- Bottom cover of a combat robot. It also carries about 2.5 kg of electrics and comes off with them for service.
- Datum: frame centre line (x) and front face (y), in mm.
- Frame: 426 wide, 834 long. Pilots for 4.2 mm tapping screws: y 12.7 at x 0 and ±110; x ±200.3 at y 180, 300, 445, 505 and 640; y 821.3 at x ±110.
- Castor plates fill the front corners outside x ±140, back to y 93.
- Two skid plates pass down through it: x 182.8 to 187.6 on each side, y 766 to 806.
- M4 rubber mounts: (±130, 505), (±54, 672), and x 84 and 164 at y 106 and 230.
- M4 screws of a receiver box: x 82, y 741 and 795.
- Grit and scrapes from below.
- One a year.

Since the electrics come out with this cover, it is one flat sheet that drops away once its leads are off, 15 screws are out and both lower castors are turned to the front. When they trail, their wheels reach back to y 135, 40 mm under the sheet's wide part, and would catch it. Bare 5052 aluminium, 1.9 mm thick, weighs about 1.7 kg at this size, and laser cutting places every hole in one go.

The sheet is 424 mm wide, 1 mm inside the frame on each side, so its edge doesn't catch. At the front it narrows to 278 mm up to y 95, which clears the castor plates by 1 to 2 mm.

The skids pass through slots of 8.8 × 46 mm, with 2 mm free at the sides and 3 mm at the ends, so the floor can be lifted over them without careful aiming. All screw holes are 4.5 mm, for the tapping screws and the M4 screws alike. The cut edges are broken by 0.3 mm, because people handle this sheet in a hurry.

The part in CadQuery (millimetres):

```python
"""Floor."""

import cadquery as cq

BOTH = (1, -1)
TUBE = 25.4
FLOOR_T = 1.9
PLATE = 4.76
PANEL_HOLE = 4.5
LENGTH = 834
BODY_X = 213
RAIL_X = BODY_X - TUBE / 2
RAIL_IN = BODY_X - TUBE
NOSE_Y = TUBE / 2
TAIL_Y = LENGTH - TUBE / 2
DECK_FRONT = 5
NOTCH_X = 139
NOTCH_Y = 95
COVER_SCREWS_Y, COVER_SCREW_X = (180, 640), 110
FLOOR_SCREWS_Y = (300, 445, 505)  # more screws carry the equipment plate
SHAFT_PLATE_BOLTS = (748, 794)
SKID_ROOT = 40
MOUNTS = ((130, 505), (54, 672))
NOSE_MOUNTS = ((84, 164), (106, 230))
RADIO_X = 82
RADIO_Y = 768
RECEIVER = (50, 36, 18)
BOX_WALL = 2


def mirrored(stations):
    return [side * s for s in stations for side in BOTH]


STRIP_SCREWS = [(0, NOSE_Y), (COVER_SCREW_X, NOSE_Y), (-COVER_SCREW_X, NOSE_Y)]
COVER_SCREWS = [(x, y) for x in mirrored([RAIL_X]) for y in COVER_SCREWS_Y] + [(x, TAIL_Y) for x in mirrored([COVER_SCREW_X])]
FLOOR_SCREWS = [(x, y) for x in mirrored([RAIL_X]) for y in FLOOR_SCREWS_Y]
MOUNT_PLACES = {"Equipment plate": [(side * x, y) for x, y in MOUNTS for side in BOTH], "Nose plate": [(x, y) for x in NOSE_MOUNTS[0] for y in NOSE_MOUNTS[1]]}
ALL_MOUNTS = [place for places in MOUNT_PLACES.values() for place in places]
SHAFT_PLATE_ENDS = (SHAFT_PLATE_BOLTS[0] - 12, SHAFT_PLATE_BOLTS[1] + 12)
BOX_EAR = RECEIVER[1] / 2 + BOX_WALL + 7


def cover_blank(half_width, thickness):
    right = [(NOTCH_X, DECK_FRONT), (NOTCH_X, NOTCH_Y), (half_width, NOTCH_Y), (half_width, LENGTH)]
    left = [(-x, y) for x, y in right[::-1]]
    return cq.Workplane("XY").polyline(right + left).close().extrude(thickness).edges("|Z").fillet(2)


# for the skids
skid_slots = (
    cq.Workplane("XY")
    .pushPoints([(x, SHAFT_PLATE_ENDS[1] - SKID_ROOT / 2) for x in mirrored([RAIL_IN - PLATE / 2])])
    .rect(PLATE + 4, SKID_ROOT + 6)
    .extrude(FLOOR_T)
    .edges("|Z")
    .fillet(2)
)

radio_screws = [(RADIO_X, RADIO_Y - BOX_EAR), (RADIO_X, RADIO_Y + BOX_EAR)]

floor = (
    cover_blank(BODY_X - 1, FLOOR_T)
    .cut(skid_slots)
    .faces(">Z")
    .workplane(origin=(0, 0, 0))
    .pushPoints(STRIP_SCREWS + COVER_SCREWS + FLOOR_SCREWS + ALL_MOUNTS + radio_screws)
    .hole(PANEL_HOLE)
)

result = floor
```
